The top of a welded sheet-steel junction box is still open. This part closes it and completes the front frame on which the door seals. Widths and heights are from the box's centre, depths from the outer face of its back.

- Back and sides: 2 mm steel, ending at height 155. Inner faces of the sides at ±153, of the back at depth 2. The upright corners are bends with an inside radius of 2 mm.
- Each side has a front lip, between depths 150 and 152, whose inner end at the top is at ±139.
- On the lips stand upright collars, between ±135 and ±137, up to depth 166. Their upper ends are at height 138.9.
- The door's foam ring needs the same collar across the top, its outer face at height 137.
- Every joint will be welded shut, for IP54, so gaps should be about 0.1 mm.
- 200 a year.

The roof is one piece of 2 mm DC01, the same sheet as the walls it is welded to, with two bends. The first turns the front edge down into a lip, the second turns that forward into the collar. So the door's foam meets a rim at one level all round.

The plate drops between the sides with 0.1 mm at each and finishes flush with their upper edges. The lip is 277.8 mm long and fits between the side lips. The collar is shorter, 269.8 mm, because it butts between the side collars.

A bend as wide as the lip would leave a hole at each front corner, where the plate has to reach past it. An ear beside the bend therefore runs forward to the back of the side's lip. A 0.8 mm relief parts ear and bend, so the sheet folds without tearing, and the weld fills it.

Laser cutting holds the roof's edges to about 0.1 mm. The folded sides can stand a few tenths off, so they are clamped to the roof before it is tacked, and an edge that binds is filed. Powder coat comes after welding.

CAD program (build123d, mm):

```python
"""Box roof."""

from build123d import *

SHEET, SEAM_GAP, SEAM_RELIEF = 2, 0.1, 0.8  # 14 gauge; all seams and reliefs are welded shut
COLLAR_IN, COLLAR_H = 18, 14
BOX = 310
BOX_DEEP = 152
CUT = Mode.SUBTRACT


def block(x, y, z, mode=Mode.ADD):
    """A box between two values on each axis."""
    with Locations((sum(x) / 2, sum(y) / 2, sum(z) / 2)):
        Box(abs(x[1] - x[0]), abs(y[1] - y[0]), abs(z[1] - z[0]), mode=mode)


def folded(points, t, plane, radius=None):
    """The section of a folded sheet: points run along one face, the metal lies to their left, inside radii are t unless given."""
    radius = radius or t
    face = [Vector(*p) for p in points]
    ways = [(b - a).normalized() for a, b in zip(face, face[1:])]
    lefts = [Vector(-w.Y, w.X) for w in ways]
    back = [p + (a + b) * (t / (1 + a.dot(b))) for p, a, b in zip(face, [lefts[0], *lefts], [*lefts, lefts[-1]])]
    with BuildSketch(plane) as section:
        Polygon(*face, *back[::-1], align=None)
        for k in range(1, len(face) - 1):
            outer, inner = (face[k], back[k]) if ways[k - 1].cross(ways[k]).Z > 0 else (back[k], face[k])
            fillet(section.vertices().sort_by_distance(inner)[0], radius)
            fillet(section.vertices().sort_by_distance(outer)[0], radius + t)
    return section.sketch


def end_wall(size, deep):
    """Roof or floor, the outer face on y = 0, which is the brief's height 155; z is the depth. Its lip fits between those of the sides."""
    inside, lip = size / 2 - SHEET - SEAM_GAP, size / 2 - COLLAR_IN + SHEET - SEAM_GAP
    extrude(folded([(0, SHEET), (0, deep), (-COLLAR_IN, deep), (-COLLAR_IN, deep + COLLAR_H)], SHEET, Plane.YZ), lip, both=True)
    for s in (-1, 1):
        block((s * (lip - 2 * SHEET), s * lip), (SHEET - COLLAR_IN, -2 * COLLAR_IN), (deep - 2 * SHEET, deep + COLLAR_H), CUT)
    with BuildSketch(Plane.XZ) as flat:
        with Locations((0, SHEET)):
            RectangleRounded(2 * inside, deep - 2 * SHEET - SEAM_GAP, SHEET, align=(Align.CENTER, Align.MIN))
        with Locations((0, deep)):
            Rectangle(2 * (lip + SEAM_RELIEF), 4 * SHEET, mode=CUT)  # an ear at each end of the bend reaches the lip of the box's side
    extrude(flat.sketch, SHEET)


with BuildPart() as roof:
    end_wall(BOX, BOX_DEEP)

result = roof.part
```
